- Outer half of a small gearbox: it seats on a frame wall and carries the wheel's shaft.
- Datum: shaft axis at the wall's inner face; x toward the motor, z outward.
- Wall 2 thick, with a notch 9.6 wide round the axis. M2.5 bolts at x -14.8 and 34.2.
- Shaft 5.85 diameter; its 7.6 collar ends at z -2.2. The wheel hub starts at z 6.
- Gear pin 2 diameter at x 12, ending at z -1.3; its gear ends at z -3.1.
- Gears sweep 17.5 diameter round the shaft and 18.3 round the pin.
- The other half meets at z -9.4: pegs 1.45 x 2 at (-8.6, ±8.6), tapping screws 2.2 x 9.5 at (24, ±7.6).
- Frame floor 13 below the axis, deck 12 above.
- Load: 22 N at z 14.5; the second bearing is centred at z -15.7.
- Dry, dusty rooms; 12,000 a year.

The shaft turns slowly under a small load, so the housing itself can be the bearing. Working from the wheel's 22 N, the outer bearing carries 22 × 30.2/16.2 = 41 N. I give it a 6 mm bore 5 mm long, at 41/(5.85 × 5) = 1.4 MPa. Greased PA6 bears that without a bush, and it stands knocks.

The bearing boss is 9 mm in diameter and reaches 3 mm past the seat, through the wall's notch. Its inner end faces the shaft's collar at 0.2 mm and stops the shaft pulling out.

The part is injection moulded, with 1.3 mm walls, a 1.5 mm floor and 1° of draft. At 23 mm wide it clears the gears and fits between floor and deck. The seat must lie flat on the wall, so the screw heads sink into 4.5 mm wells with 2.4 mm of plastic under them. A blind socket 1.8 mm deep traps the gear pin.

CAD program (FreeCAD, mm):

```python
"""Gear case. The half that lies against the frame. Here z = 0 lies in the joint with the other half, at the brief's z -9.4."""

import math
import FreeCAD as App
import Part
from FreeCAD import Vector

EDGE = 0.3  # lead-in of bores, pins and shaft ends
DRAFT, LEAST_DRAFT = 1, 0.6
M25_CLEAR = 2.7
MESHES = [(9, 30, 0.5, 20, 0.35, -0.35, 1.25), (10, 30, 0.6, 20, 0.35, -0.35, 1.3), (10, 24, 0.7, 20, 0.35, -0.2, 1.25), (10, 20, 0.8, 25, 0.15, -0.15, 1.1)]
CENTRES = [module * (pinion + wheel) / 2 for pinion, wheel, module, *_ in MESHES]
PIN_X = CENTRES[1]
END_PLAY = 0.2  # at each thrust face of the housing
THIRD_GEAR = (-11.2, 2.8, 8.1)
OUTPUT_GEAR_Z, OUTPUT_GEAR_W = -7.8, 4.6
GEAR_EDGE = 0.2
PIN_D, PIN_L, PIN_Z = 2, 16, -17.3
OUTER_BEARING = 6  # plain greased bore
COLLAR_T = 1
COLLAR_Z = OUTPUT_GEAR_Z + OUTPUT_GEAR_W
BOX_W = 23
BOX_T = 18.8
BOX_HALF = BOX_T / 2
BOX_TAIL = 38
BOX_NOSE_R, BOX_TAIL_R, BOX_EDGE_R = 5, 2, 0.6
ROOM_R, ROOM_FLOOR_R = 0.8, 0.4  # inside corners
BOX_WALL, BOX_FLOOR = 1.3, 1.5
NOSE_BOLT_X = -14.8
TAIL_BOLT_X = 34.2
LUG_D = 5.6
CASE_SCREWS = [(24, side * 7.6) for side in (-1, 1)]
CASE_SCREW_SEAT = 2.4  # plastic under the head
CASE_SCREW_WELL = 4.5
CASE_SCREW_CLEAR = 2.4
WELL_BOSS = 6.8
PEGS = [(-8.6, side * 8.6) for side in (-1, 1)]
PEG_BOSS, PEG_R, PEG_HOLE, PEG_L = 3.2, 0.6, 1.6, 2
PILOT_D, PILOT_H = 9, 3  # bearing boss that passes through the wall's notch
PIN_BOSS = 4.4


def rims(part, diameter, z):
    """The circular edges of that diameter, give or take its draft, at that height."""
    return [e for e in part.Edges if isinstance(e.Curve, Part.Circle) and e.isClosed() and abs(2 * e.Curve.Radius - diameter) < 0.15 and abs(e.Curve.Center.z - z) < 0.01]


def top_edges(part, z):
    return [e for e in part.Edges if e.BoundBox.ZMin > z - 0.01]


def section(corners, inset, z):
    """Closed wire through corners (x, y, radius, start angle, end angle), counterclockwise, moved inward by inset.

    x and y give the centre of the arc. Hollow arcs run clockwise; radius 0 is a sharp square corner.
    """
    pieces = []
    for x, y, radius, start, end in corners:
        a, b = math.radians(start), math.radians(end)
        if radius == 0:
            pieces.append([Vector(x - inset * (math.cos(a) + math.cos(b)), y - inset * (math.sin(a) + math.sin(b)), z)])
        else:
            r = radius - math.copysign(inset, end - start)
            pieces.append([Vector(x + r * math.cos(t), y + r * math.sin(t), z) for t in (a, (a + b) / 2, b)])
    edges = []
    for piece, following in zip(pieces, pieces[1:] + pieces[:1]):
        if len(piece) == 3:
            edges.append(Part.Arc(*piece).toShape())
        if piece[-1].distanceToPoint(following[0]) > 1e-5:
            edges.append(Part.LineSegment(piece[-1], following[0]).toShape())
    return Part.Wire(edges)


def drafted(corners, height, angle=DRAFT):
    """The outline, at its size at z = 0, drawn up to height; it narrows on the way."""
    inset = height * math.tan(math.radians(angle))
    return Part.makeLoft([section(corners, 0, 0), section(corners, inset, height)], True, True)


def boss(x, y, diameter, start, end, angle=DRAFT):
    """A round, drafted boss or core pin from its root at start to its face at end."""
    length = abs(end - start)
    face_r = diameter / 2 - length * math.tan(math.radians(angle))
    return Part.makeCone(diameter / 2, face_r, length, Vector(x, y, start), Vector(0, 0, math.copysign(1, end - start)))


def box_outline():
    tail_x, tail_y = BOX_TAIL - BOX_TAIL_R, BOX_W / 2 - BOX_TAIL_R
    nose = BOX_W / 2 - BOX_NOSE_R
    return [
        (tail_x, tail_y, BOX_TAIL_R, 0, 90),
        (-nose, nose, BOX_NOSE_R, 90, 180),
        (-nose, -nose, BOX_NOSE_R, 180, 270),
        (tail_x, -tail_y, BOX_TAIL_R, 270, 360),
    ]


def gear_room(screw_boss):
    """The pocket of either half, which goes round the bosses of screws and pegs."""
    side, tail = BOX_W / 2 - BOX_WALL, BOX_TAIL - BOX_WALL
    screw_x, screw_y = CASE_SCREWS[1]
    peg_x, peg_y = PEGS[1]
    nose_r = BOX_NOSE_R - BOX_WALL
    nose = side - nose_r

    # the fillets between peg boss and nose corner, either side of the diagonal
    apart = math.dist((-nose, nose), (peg_x, peg_y))
    from_nose, from_peg = nose_r - PEG_R, PEG_BOSS / 2 + PEG_R
    at_nose = math.degrees(math.acos((apart**2 + from_nose**2 - from_peg**2) / (2 * apart * from_nose)))
    at_peg = math.degrees(math.acos((apart**2 + from_peg**2 - from_nose**2) / (2 * apart * from_peg)))
    first, last = 135 - at_nose, 135 + at_nose

    def peg_fillet(angle):
        return -nose + from_nose * math.cos(math.radians(angle)), nose + from_nose * math.sin(math.radians(angle))

    upper = [
        (tail - ROOM_R, LUG_D / 2 + ROOM_R, ROOM_R, -90, 0),
        (tail - ROOM_R, side - ROOM_R, ROOM_R, 0, 90),
        (screw_x + screw_boss / 2 + ROOM_R, side - ROOM_R, ROOM_R, 90, 180),
        (screw_x, screw_y, screw_boss / 2, 0, -180),
        (screw_x - screw_boss / 2 - ROOM_R, side - ROOM_R, ROOM_R, 0, 90),
        (-nose, nose, nose_r, 90, first),
        (*peg_fillet(first), PEG_R, first, 135 + at_peg),
        (peg_x, peg_y, PEG_BOSS / 2, -45 + at_peg, -45 - at_peg),
        (*peg_fillet(last), PEG_R, 135 - at_peg, last),
        (-nose, nose, nose_r, last, 180),
    ]
    lower = [(x, -y, r, -end, -start) for x, y, r, start, end in reversed(upper)]
    return upper + lower + [(TAIL_BOLT_X, 0, LUG_D / 2, 270, 90)]


def box_half(screw_boss, lug_d, lug_h):
    """Shell, lugs and bolt holes of the half."""
    lug_end = -BOX_W / 2 + BOX_WALL / 2
    lug = [
        (NOSE_BOLT_X, 0, lug_d / 2, 90, 270),
        (lug_end, -lug_d / 2, 0, -90, 0),
        (lug_end, lug_d / 2, 0, 0, 90),
    ]
    room = drafted(gear_room(screw_boss), BOX_HALF - BOX_FLOOR)
    room = room.makeFillet(ROOM_FLOOR_R, top_edges(room, BOX_HALF - BOX_FLOOR))
    half = drafted(box_outline(), BOX_HALF)
    half = half.makeFillet(BOX_EDGE_R, top_edges(half, BOX_HALF))
    half = half.fuse(drafted(lug, lug_h)).removeSplitter()
    half = half.cut(room)
    for x, high in ((NOSE_BOLT_X, lug_h), (TAIL_BOLT_X, BOX_HALF)):
        half = half.cut(boss(x, 0, M25_CLEAR, high, 0, -LEAST_DRAFT))
    return half


floor = BOX_HALF - BOX_FLOOR
thrust = BOX_HALF + COLLAR_Z + COLLAR_T + END_PLAY
pin_face = BOX_HALF + THIRD_GEAR[0] + THIRD_GEAR[2] + END_PLAY

case = box_half(WELL_BOSS, LUG_D, BOX_HALF)
case = case.multiFuse([
    boss(0, 0, PILOT_D, floor, thrust),
    boss(0, 0, PILOT_D, BOX_HALF, BOX_HALF + PILOT_H),
    boss(PIN_X, 0, PIN_BOSS, floor, pin_face),
]).removeSplitter()
case = case.cut(boss(0, 0, OUTER_BEARING, BOX_HALF + PILOT_H, thrust, -LEAST_DRAFT))
case = case.cut(Part.makeCylinder(PIN_D / 2, BOX_HALF + PIN_Z + PIN_L + END_PLAY, Vector(PIN_X, 0, 0)))
for x, y in PEGS:
    case = case.cut(Part.makeCylinder(PEG_HOLE / 2, PEG_L + EDGE, Vector(x, y, 0)))
case = case.removeSplitter()
case = case.makeChamfer(EDGE, rims(case, OUTER_BEARING, thrust) + rims(case, PILOT_D, BOX_HALF + PILOT_H))
case = case.makeChamfer(GEAR_EDGE, rims(case, PIN_D, pin_face))
for x, y in CASE_SCREWS:
    case = case.cut(Part.makeCylinder(CASE_SCREW_CLEAR / 2, BOX_HALF, Vector(x, y, 0)))
    case = case.cut(boss(x, y, CASE_SCREW_WELL, CASE_SCREW_SEAT, BOX_HALF, -LEAST_DRAFT))

result = case.removeSplitter()
Part.show(result)
```
